A humanoid's knee is driven from the hip by a rotary unit and a push-pull link; this piece is the unit's output and drives the link. Heights count from the unit's mounting face. The piece centres in a crossed-roller bearing of 90 bore, whose front is at 4.5, and clamps its inner ring. It bears on the reducer's carrier at -1.5, which has eight M6 and two M2.5 threads and a 6 mm dowel, all on a 70 circle. The M6 threads are evenly spaced; the dowel stands midway between two of them, and the M2.5 threads lie 135° to either side of it. A lip seal runs on a diameter of 101, and a 12 mm tube sits in the centre. The link is 10 mm thick, lies from 9 to 19, and has a plain bearing of 16 bore at 40 mm radius. Peak torque is 270 N m, and at both ends of travel the link pulls or pushes with 17.6 kN. The yearly need is 300.

The link's force decides everything here. It acts 5.5 mm above the face, so a 16 mm pin sees 17,600 × 5.5 = 97 N m, or 240 MPa in bending, while the plain bearing rubs on it. That calls for steel with a hard, ground surface.

A pressed-in pin won't do. Its edge would lie at 48 mm radius, outside the 45 mm radius of the bearing's seat, and the hole would break into that seat. So pin and flange are one piece of 42CrMo4. It is turned with a raised rim, which the mill cuts down to the pin; the pin is then hardened and ground. If the pin met the face in a sharp corner, just where the bending is greatest, a crack would start there. So this root has a radius of 0.4 mm, hardened with the pin, and the grinding wheel's corner is dressed to it; it stays 0.3 mm short of the screws' countersinks. The link can slide the 0.5 mm to the face, so its designer is asked for a chamfer of 0.5 mm at that end of the plain bearing's bore, or the bearing's edge would ride up on the radius.

The link passes 0.5 mm above the face, at 8.5, so the M6 heads are countersunk and the two M2.5 heads counterbored. The pin stands midway between two M6 screws and clears their countersinks by 0.7 mm.

The model, in build123d:

```python
"""Knee crank. The knee unit's flange, in steel: the link's pin is one with it, hardened and ground. stock: what grinding takes off."""

import math
from collections import namedtuple
from build123d import *

def disc(d, u=0, v=0):
    return Face(Wire.make_circle(d / 2, Plane((u, v, 0))))


def polar(r, angle):
    return r * math.cos(math.radians(angle)), r * math.sin(math.radians(angle))


def pattern(circle, count, start=0):
    return [polar(circle / 2, start + 360 * k / count) for k in range(count)]


def point(axis, spot, level):
    """Sketches across x are drawn in (y, z), across y in (x, z) and across z in (x, y)."""
    return Vector(*{"x": (level, *spot), "y": (spot[0], level, spot[1]), "z": (*spot, level)}[axis])


def prism(axis, sketch, start, end):
    plane = {"x": Plane.YZ.offset(start), "y": Plane.XZ.offset(-start), "z": Plane.XY.offset(start)}[axis]
    return Solid.extrude(sketch.moved(plane.location), point(axis, (0, 0), end - start))


def pad(axis, sketch, start, end):
    add(prism(axis, sketch, start, end))


def rounds(axis, spots, d, start, end):
    return [Solid.make_cylinder(d / 2, abs(end - start), Plane(point(axis, spot, start), z_dir=point(axis, (0, 0), end - start))) for spot in spots]


def holes(axis, spots, d, start, end):
    add(rounds(axis, spots, d, start, end), mode=Mode.SUBTRACT)


CLEAR = {2: 2.4, 2.5: 2.9, 3: 3.4, 4: 4.5, 5: 5.5, 6: 6.6, 8: 9}            # clearance holes
COUNTERBORE = {2: 4.6, 2.5: 5, 3: 6, 4: 7.5, 5: 9.5, 6: 11, 8: 14}
LEAD_IN = 0.4
FIT = 0.05
TIGHT = 0.02                    # a dowel's hole is reamed this much under in one piece and over in the other


def cones(axis, spots, d0, d1, start, end):
    return [Solid.make_cone(d0 / 2, d1 / 2, abs(end - start), Plane(point(axis, spot, start), z_dir=point(axis, (0, 0), end - start))) for spot in spots]


def screw_holes(axis, spots, m, face, head, through):
    """Clearance holes from the face, counterbored down to where the head bears, or countersunk if that is None."""
    holes(axis, spots, CLEAR[m], face, through)
    if head is None:
        add(cones(axis, spots, 2.24 * m, CLEAR[m], face, face + math.copysign(1.12 * m - CLEAR[m] / 2, through - face)), mode=Mode.SUBTRACT)
    elif head != face:
        holes(axis, spots, COUNTERBORE[m], face, head)


def turned(profile):
    """Revolves (diameter, z) or (diameter, z, chamfer) corners about z."""
    points, half = [Vector(c[0] / 2, c[1]) for c in profile], []
    for k, (corner, p) in enumerate(zip(profile, points)):
        half += [p + (q - p).normalized() * corner[2] for q in (points[k - 1], points[(k + 1) % len(points)])] if len(corner) > 2 else [p]
    revolve(Face(Wire.make_polygon([(p.X, 0, p.Y) for p in half])), Axis.Z)


Unit = namedtuple("Unit", "d rear bore nose bearing mount output pilot air_gap hub board gear stator brake")
LARGE = Unit(150, 143, 127, 126, (90, 115, 13), (139, 5, 8), (70, 6, 8), 50, 94, 82, 80, 12, 16, 0)
OUT = 8.5
SPLIT = -1.5
SNUG = 0.01
NIP = 0.03                      # the flange squeezes the bearing's inner ring by this much before it seats on the carrier
TUBE = 12
UNIT_SCREW = 2.5
UNIT_SCREW_HEAD = 2.7


def across_bearing(u, share):
    return u.bearing[0] + share * (u.bearing[1] - u.bearing[0])


def shoulder_d(u):
    """Of flange and carrier, which clamp the inner ring."""
    return int(across_bearing(u, 0.45))


def bearing_top(u):
    return 4.5 if u.bearing[2] > 5 else 1.5


def output_spots(u):
    return pattern(u.output[0], u.output[2], 180 / u.output[2])


def flange_spots(u):
    return [polar(u.output[0] / 2, s * 360 / u.output[2]) for s in (1, -1)]


def key_spot(u, angle=180):
    """The dowel that clocks the flange on the carrier; it is as thick as the output's screws."""
    return polar(u.output[0] / 2, angle)


def flange_profile(u):
    floor = bearing_top(u) - NIP
    return [(shoulder_d(u), floor), (u.bearing[0] - SNUG, floor), (u.bearing[0] - SNUG, SPLIT, LEAD_IN), (TUBE + FIT, SPLIT, LEAD_IN)]


def flange_holes(u, head):
    screw_holes("z", output_spots(u), u.output[1], OUT, head, SPLIT)
    screw_holes("z", flange_spots(u), UNIT_SCREW, OUT, OUT - UNIT_SCREW_HEAD, SPLIT)
    holes("z", [key_spot(u)], u.output[1] - TIGHT, OUT, SPLIT)


THIGH_HALF = 13
LINK_X0 = -6
KNEE_CRANK = 40
LINK_PIN = 16
PIN_ROOT = 0.4                  # radius where the pin meets the face; it stays under the link and short of the countersinks
CRANK_PIN_END = THIGH_HALF - LINK_X0
stock = 0

with BuildPart() as part:
    turned([(TUBE + FIT, OUT), (shoulder_d(LARGE), OUT), *flange_profile(LARGE)])
    pad("z", disc(LINK_PIN + stock, KNEE_CRANK), OUT, CRANK_PIN_END)
    fillet(part.edges().filter_by(GeomType.CIRCLE).filter_by(lambda e: abs(e.center().Z - OUT) < 0.01 and abs(e.radius - (LINK_PIN + stock) / 2) < 0.01), PIN_ROOT)
    flange_holes(LARGE, None)

result = part.part
```
